Design the block that leads two cables out of a motor and clamps them. Datum: middle of its foot, on a flat metal pedestal 37 wide and 29 long; the cables leave forward.

- Cables: 8 mm at x = -4 and 6 mm at x = 5, axes 12.5 up. They are already in place when the block is fitted, and should end up 1 mm flatter.
- They rest on a loose jaw flush with the block's front, 9 mm forward of the datum: 17.8 wide, 3 thick, 11.8 high, with 18.8 wide ears on its rear 1.6 mm. These are sizes at its foot: its sides lean in by 3°, its ears and its front and rear faces by 1°. The cables' undersides lie 9 and 10 up.
- Behind the jaw stands a rubber seal: wall 3 thick, 19.5 wide at its foot, 18.5 high, its sides leaning in by 1° up to shoulders 14 up and then sloping to a top 13.5 wide; foot 20.6 x 14.1 x 2.
- Behind that, three 3.3 mm leads from the 8 mm cable and seven 1.5 mm twisted pairs from the 6 mm one turn down through a 17 x 9.5 window centred 1.75 behind the datum.
- Pedestal threads: M2.5, 6.5 deep, at ±12.5 across and ±5 along.

Splashes, about 95 °C, 10,000 a year.

Since the cables are already lying in place, everything inside is open to the foot and the block comes straight down over them. That also lets it mould in two halves, in PA6-GF30, which stays stiff enough at this temperature.

Two arches in the front have their tops 16 and 15 mm up. Over the jaw, that leaves 7 mm for the 8 mm cable and 5 mm for the 6 mm one, so the four screws do the clamping. The jaw's ears sit behind the front wall, which takes a pull on the cables.

The seal's pocket is 19 mm wide and 18 mm high, 0.5 mm under the rubber each way. Its foot lies in a rebate 1.55 mm deep and is squeezed by 0.45 mm. The block is 34 x 18 x 20 mm. M2.5 x 20 screws seat 14.5 mm up and reach 5.5 mm into the threads. Cored pockets between them avoid thick plastic.

The part in build123d (millimetres):

```python
"""Cable block."""

from math import radians, tan
from build123d import *

MOULD_DRAFT = 1
REBATE_DEPTH = 1.55
WINDOW_W = 17
WINDOW_L = 9.5
WINDOW_AT = 108.75
BLOCK_W, BLOCK_L, BLOCK_H, BLOCK_TOP_W, BLOCK_SHOULDER, BLOCK_AT = 34, 18, 20, 20, 15.5, 107
BLOCK_GABLE_R, BLOCK_EDGE_R = 4, 1.2
BLOCK_SCREW_X, BLOCK_SCREW_Y, BLOCK_HOLE, BLOCK_COUNTERBORE, BLOCK_SEAT = 12.5, 5, 2.9, 5, 14.5
EXIT_H, SLEEVE_X, LEAD_SLEEVE_D, SIGNAL_X, SIGNAL_D = 12.5, -4, 8, 5, 6
BLOCK_WALL, ROOM_W, ROOM_TOP_W, ROOM_SHOULDER = 2, 19, 13, 13.5
JAW_W = 17.8
JAW_T = 3
JAW_EAR_W = 18.8
JAW_EAR_T = 1.6
JAW_PLAY = 0.1
BITE = 1
SHUT_OFF_DRAFT = 3  # of the sides of the jaw and of its window, along which the halves of the block's mould shut
SEAL_W = 20.6
SEAL_L = 14.1
SEAL_WALL = 3
SEAL_PLAY = 0.1
SEAL_FRONT = JAW_T - BLOCK_L / 2


def lean(height, draft):
    return height * tan(radians(draft))


def gable(width, shoulder, top_width, height, draft, corner_r):
    """The cable block's front view, or that of the room in it."""
    side = width / 2 - lean(shoulder, draft)
    with BuildSketch(Plane.XZ) as view:
        Polygon((-width / 2, 0), (width / 2, 0), (side, shoulder), (top_width / 2, height), (-top_width / 2, height), (-side, shoulder), align=None)
        fillet([v for v in view.vertices() if v.Y > 1], corner_r)
    return view.sketch


def cable_exits(rise=0.0, grip=0.0):
    with BuildSketch(Plane.XZ) as exits:
        for x, d in ((SLEEVE_X, LEAD_SLEEVE_D), (SIGNAL_X, SIGNAL_D)):
            with Locations((x, EXIT_H + rise)):
                Circle((d - grip) / 2)
    return exits.sketch


def jaw_body(height, play=0.0, past=0.0):
    """The jaw, or its seat, which runs past it at both ends. Its ears stand behind the block's front, and take a pull on the cables."""
    with BuildPart() as body:
        with BuildSketch(), Locations((0, SEAL_FRONT + past)):
            Rectangle(JAW_W + 2 * play, JAW_T + 2 * past, align=(Align.CENTER, Align.MAX))
        extrude(amount=height, taper=MOULD_DRAFT)
        with BuildSketch(Plane.XZ):
            Trapezoid(JAW_W + 2 * play, height, 90 - SHUT_OFF_DRAFT, align=(Align.CENTER, Align.MIN))
        extrude(amount=BLOCK_L, mode=Mode.INTERSECT)
        with BuildSketch(), Locations((0, SEAL_FRONT + past)):
            Rectangle(JAW_EAR_W + 2 * play, JAW_EAR_T + past + play, align=(Align.CENTER, Align.MAX))
        extrude(amount=height, taper=MOULD_DRAFT)
    return body.part


def jaw_window(past):
    """Seat of the jaw, with the two arches over it."""
    with BuildPart() as window:
        add(jaw_body(EXIT_H - BITE / 2, JAW_PLAY, past))
        extrude(Pos(0, SEAL_FRONT + past) * cable_exits(rise=-BITE / 2), JAW_T + 2 * past)
    return window.part


def seal_plan(grow):
    with BuildSketch() as plan, Locations((0, SEAL_FRONT + SEAL_L / 2)):
        RectangleRounded(SEAL_W + 2 * grow, SEAL_L + 2 * grow, 0.5 + grow)
    return plan.sketch


def block_body():
    with BuildPart() as body:
        extrude(gable(BLOCK_W, BLOCK_SHOULDER, BLOCK_TOP_W, BLOCK_H, MOULD_DRAFT, BLOCK_GABLE_R), BLOCK_L, both=True)
        with BuildSketch(Plane.YZ) as side:
            Trapezoid(BLOCK_L, BLOCK_H + 0.1, 90 - MOULD_DRAFT, align=(Align.CENTER, Align.MIN))
            fillet(side.vertices().group_by(Axis.Y)[-1], BLOCK_EDGE_R)
        extrude(amount=BLOCK_W, both=True, mode=Mode.INTERSECT)
    return body.part


def block_room():
    """All of it is open to the foot, so that the block comes straight down over the cables."""
    with BuildPart() as room:
        # Pocket for the seal's wall, and the narrower room behind it in which the leads turn down
        extrude(gable(ROOM_W, ROOM_SHOULDER, ROOM_TOP_W, BLOCK_H - BLOCK_WALL, MOULD_DRAFT, 2), BLOCK_L, both=True)
        with BuildSketch():
            with Locations((0, SEAL_FRONT + SEAL_WALL / 2)):
                Rectangle(BLOCK_W, SEAL_WALL + 4 * SEAL_PLAY)
            with Locations((0, WINDOW_AT - BLOCK_AT - SEAL_WALL / 4)):
                Rectangle(WINDOW_W, WINDOW_L + SEAL_WALL / 2)
        extrude(amount=BLOCK_H, taper=MOULD_DRAFT, mode=Mode.INTERSECT)
        add(jaw_window(past=1))
    return room.part


with BuildPart() as block:
    add(block_body())
    # Room for jaw, seal and leads, rebate for the seal's foot, and cores between the screws
    add(block_room(), mode=Mode.SUBTRACT)
    extrude(seal_plan(SEAL_PLAY), REBATE_DEPTH, mode=Mode.SUBTRACT)
    # The rebate runs on beside the jaw's ears, and leaves 1 of room for the vestige of its gate
    with BuildSketch(), Locations((0, SEAL_FRONT - JAW_EAR_T - JAW_PLAY)):
        Rectangle(SEAL_W + 2 * SEAL_PLAY, JAW_T, align=(Align.CENTER, Align.MIN))
    extrude(amount=REBATE_DEPTH, mode=Mode.SUBTRACT)
    with BuildSketch(), GridLocations(2 * BLOCK_SCREW_X + 1.4, 0, 2, 1):
        Circle(2)
    extrude(amount=BLOCK_SHOULDER - 0.5, taper=MOULD_DRAFT, mode=Mode.SUBTRACT)
    with BuildSketch(Plane.XY.offset(BLOCK_SEAT)), GridLocations(2 * BLOCK_SCREW_X, 2 * BLOCK_SCREW_Y, 2, 2):
        Circle(BLOCK_COUNTERBORE / 2)
    extrude(amount=BLOCK_H - BLOCK_SEAT, taper=-MOULD_DRAFT, mode=Mode.SUBTRACT)
    with BuildSketch(Plane.XY.offset(BLOCK_SEAT)), GridLocations(2 * BLOCK_SCREW_X, 2 * BLOCK_SCREW_Y, 2, 2):
        Circle(BLOCK_HOLE / 2)
    extrude(amount=-BLOCK_SEAT, taper=-0.6, mode=Mode.SUBTRACT)

result = block.part
```
